A small plunger moves a drone arm's cross-pin in and out of its lock. All distances are along the plunger's axis, from the pin.

- Slides 4.5 mm in a plastic bore of 5.6 mm.
- Carries a 3.9 mm pin at right angles, dropped in during assembly and then fixed without play.
- A spring of 5.2 mm outside diameter presses on its outer end, 12 mm from the pin, with 5 N rising to 9 N.
- The other end is reached with a hex key along the axis; there is room for 11 mm on that side.
- The user may pull only one end of the pin, about 21 mm off the axis. It must not jam or tilt noticeably.
- Dust, no oil. 1,000 a year.

The one-sided pull decides the length. With friction of 0.2 in the plastic bore, the drag is about 2 × 0.2 × 21/length of the pull: 0.42 at 20 mm, but more than the whole pull at 8 mm. I take 20 mm, 12 toward the spring and 8 behind the pin. The 0.1 mm of play then tilts it by 0.3° at most.

It is 5.5 mm drawn bar, so the outside needs no turning beyond its chamfered ends. The cross hole is reamed to 3.92 mm in a jig and leaves only 0.8 mm of wall each side, which is why I use 42CrMo4.

An M2.5 thread, 6.5 mm deep, runs from the tail into the cross hole. A 6 mm set screw in it presses on the pin and ends flush. The tap throws a burr into the cross hole, where the pin has only 0.02 mm to spare, so the hole is reamed after tapping. Tumbling takes off the outer burrs before blackening.

The model, in FreeCAD:

```python
"""Lock slider. z runs along its axis from the tail end, z = 0, toward the spring; the pin crosses it at z = 8."""

from math import radians, tan
import FreeCAD as App
import Part
from FreeCAD import Vector

PITCH = {2: 0.4, 2.5: 0.45, 3: 0.5}
THREAD_LEAD = 0.3
POST_D = 3.9
SLIDER_D, SLIDER_L, SLIDER_TAIL, SLIDER_HOLE = 5.5, 20, 8, POST_D + 0.02  # it keeps the pin square when only one of its ends is pulled
SLIDER_SCREW, SLIDER_THREAD_L = (2.5, 6), 6.5  # the set screw in its tail holds the pin


def tapped(shape, point, direction, d, depth):
    """Blind tapped hole that enters at the point along the direction; the drill runs three pitches deeper."""
    core, drilled = (d - PITCH[d]) / 2, depth + 3 * PITCH[d]
    shape = shape.cut(Part.makeCylinder(d / 2, depth, point, direction))
    shape = shape.cut(Part.makeCylinder(core, drilled, point, direction))
    tip = point + direction * drilled
    return shape.cut(Part.makeCone(core, 0, core * tan(radians(20)), tip, direction))


slider = Part.makeCylinder(SLIDER_D / 2, SLIDER_L)
slider = slider.makeChamfer(THREAD_LEAD, [e for e in slider.Edges if isinstance(e.Curve, Part.Circle)])
slider = tapped(slider, Vector(0, 0, 0), Vector(0, 0, 1), SLIDER_SCREW[0], SLIDER_THREAD_L)
slider = slider.cut(Part.makeCylinder(SLIDER_HOLE / 2, 2 * SLIDER_D, Vector(-SLIDER_D, 0, SLIDER_TAIL), Vector(1, 0, 0)))

result = slider.removeSplitter()
Part.show(result)
```
